- Holds a small pneumatic gripper at the end of an elbow arm, and lets it be aimed by hand in two directions.
- Gripper shank: 9.98 mm across, 15 mm long, its shoulder against the head's front face. It turns to any angle, then locks against 0.2 N m.
- An air extension, 9.5 mm across, follows the shank. Its 13 mm collar begins 22.5 mm behind the front face.
- Swivel axis: square to the shank's axis, 26 mm below it and 11 mm behind the front face.
- On the swivel sits an eye 5 mm thick, 18 mm bore, 21 mm outside. It lies from 1 to 6 mm to one side of the shank's axis. A disc beyond it has a 2.7 mm pilot and two M4 screws, 2.5 and 6 mm from the axis on opposite sides, which reach 8.7 mm past the pilot's end.
- The arm's flange lies 11.2 mm from the swivel axis; swing is 90 degrees each way. Moment to hold: 1.7 N m.
- 1,500 a year, for moulding shops at up to 60 °C.

Both settings must hold by friction yet come loose with a hex key. For the shank I ream a 10 mm bore and slit the block above it, 1 mm wide. One M4 screw, 8 mm above the bore's axis, draws it shut. At 2,000 N it holds 2 × 2,000 × 0.15 × 5 mm = 3 N m. Its head is sunk 4.2 mm, and the far side is tapped.

The ear below is 22 mm wide with a round end, so it clears the flange by 0.2 mm at full swing. That width also sets the head's length, 0.5 mm short of the collar. The ear is 6.5 mm thick. Its 17.92 mm pilot stands 2 mm into the eye as the bearing, and ends 0.3 mm short of the disc's. Ear and pilot together give the two screws 8.5 mm of thread.

The head is milled from 6061 in four set-ups. The slit comes last, so the bore is cut in a stiff block.

CAD program (build123d, mm):

```python
"""Clamp head."""

from math import cos, radians, sin
from build123d import *

SWIVEL_SET = 45                 # from straight
M4 = 4
M4_CLEAR = 4.3
M4_SEAT = 7.4
BREAK = 0.3                     # chamfer at mouths and edges
LEAD = 0.5                      # chamfer that leads a fit in
HEAD_L, HEAD_T, HEAD_TOP, HEAD_BOTTOM, HEAD_R, HEAD_BEVEL = 22, 16, 13.5, -15, 6.5, 2.5
CLAMP_D, SLIT_W = 10, 1         # 10 H7
PINCH_X, PINCH_Z, PINCH_SEAT = 12, 8, 4.2
SWIVEL_X, SWIVEL_Z = HEAD_L / 2, -26
EAR_FRONT = -1
EAR_BACK = HEAD_T / 2 - HEAD_BEVEL
NOTCH_X, NOTCH_Z, NOTCH_R = 6, -21.2, 2.2
PILOT_D, PILOT_L = 17.92, 2     # runs in the knuckle's eye
PILOT_FLAT = -19.7              # room for the cutter between pilot and block
DISC_SCREWS = (-2.5, 6)         # from its middle, along one line; the outer head stands close by the rim
UP = (Align.CENTER, Align.CENTER, Align.MIN)
DOWN = (Align.CENTER, Align.CENTER, Align.MAX)


def turned(x, y, angle):
    a = radians(angle)
    return x * cos(a) - y * sin(a), x * sin(a) + y * cos(a)


EAR_HOLES = [(SWIVEL_X + x, SWIVEL_Z + z) for x, z in (turned(r, 0, -SWIVEL_SET) for r in DISC_SCREWS)]


def corners(sketch, *points):
    """The vertices of a sketch that lie at the given points."""
    return [sketch.vertices().sort_by_distance((x, y, 0))[0] for x, y in points]


def mouth(d, size):
    """A 45 degree chamfer at the mouth of a hole that goes down from z = 0."""
    with BuildPart() as room:
        Cone(d / 2, d / 2 + size, size, align=DOWN)
    return room.part


def broad_face(y):
    """A face that is square to y and looks away from the middle; on it, points are (x, z) at -y and (x, -z) at +y."""
    return Plane((0, y, 0), x_dir=(1, 0, 0), z_dir=(0, 1 if y > 0 else -1, 0))


def head_outline(notch=True):
    """The clamp head seen along the swivel, as (x, z): block, notch and round ear."""
    with BuildSketch() as outline:
        with BuildLine():
            Polyline((HEAD_L, SWIVEL_Z), (HEAD_L, HEAD_TOP), (0, HEAD_TOP), (0, SWIVEL_Z))
            ThreePointArc((0, SWIVEL_Z), (SWIVEL_X, SWIVEL_Z - HEAD_L / 2), (HEAD_L, SWIVEL_Z))
        make_face()
        fillet(corners(outline, (0, HEAD_TOP), (HEAD_L, HEAD_TOP)), HEAD_R)
        if notch:
            with Locations((0, (HEAD_BOTTOM + NOTCH_Z) / 2)):
                RectangleRounded(2 * NOTCH_X, HEAD_BOTTOM - NOTCH_Z, NOTCH_R, mode=Mode.SUBTRACT)
    return outline.sketch


half, low = HEAD_T / 2, SWIVEL_Z - HEAD_L
with BuildPart() as head:
    # Block and ear seen along the bore, the pilot on the ear, and the outline through both
    with BuildSketch(Plane.YZ):
        Polygon((-half, HEAD_TOP), (-half, HEAD_BOTTOM + HEAD_BEVEL), (HEAD_BEVEL - half, HEAD_BOTTOM), (EAR_FRONT, HEAD_BOTTOM),
                (EAR_FRONT, low), (EAR_BACK, low), (EAR_BACK, HEAD_BOTTOM), (half, HEAD_BOTTOM + HEAD_BEVEL), (half, HEAD_TOP), align=None)
    extrude(amount=HEAD_L, dir=(1, 0, 0))
    with Locations(broad_face(EAR_FRONT)), Locations((SWIVEL_X, SWIVEL_Z)):
        Cylinder(PILOT_D / 2, PILOT_L - BREAK, align=UP)
        with Locations((0, 0, PILOT_L)):
            Cone(PILOT_D / 2, PILOT_D / 2 - BREAK, BREAK, align=DOWN)
    with Locations((0, EAR_FRONT, PILOT_FLAT)):
        Box(HEAD_L, PILOT_L, HEAD_BOTTOM - PILOT_FLAT, align=(Align.MIN, Align.MAX, Align.MIN), mode=Mode.SUBTRACT)
    extrude(Plane.XZ * head_outline(), half, both=True, mode=Mode.INTERSECT)
    # The clamp: bore, pinch screw and slit
    with Locations(Plane((0, 0, 0), z_dir=(-1, 0, 0)), Plane((HEAD_L, 0, 0), z_dir=(1, 0, 0))):
        Cylinder(CLAMP_D / 2, HEAD_L / 2, align=DOWN, mode=Mode.SUBTRACT)
        add(mouth(CLAMP_D, LEAD), mode=Mode.SUBTRACT)
    with Locations(broad_face(-half)), Locations((PINCH_X, PINCH_Z)):
        CounterBoreHole(M4_CLEAR / 2, M4_SEAT / 2, PINCH_SEAT, half)
        Hole(M4 / 2, HEAD_T)
        add(mouth(M4_SEAT, BREAK), mode=Mode.SUBTRACT)
    with Locations((HEAD_L / 2, 0, 0)):
        Box(HEAD_L, SLIT_W, HEAD_TOP, align=UP, mode=Mode.SUBTRACT)
    with Locations(broad_face(EAR_FRONT - PILOT_L)), Locations(*EAR_HOLES):
        Hole(M4 / 2, HEAD_T)

result = head.part
```
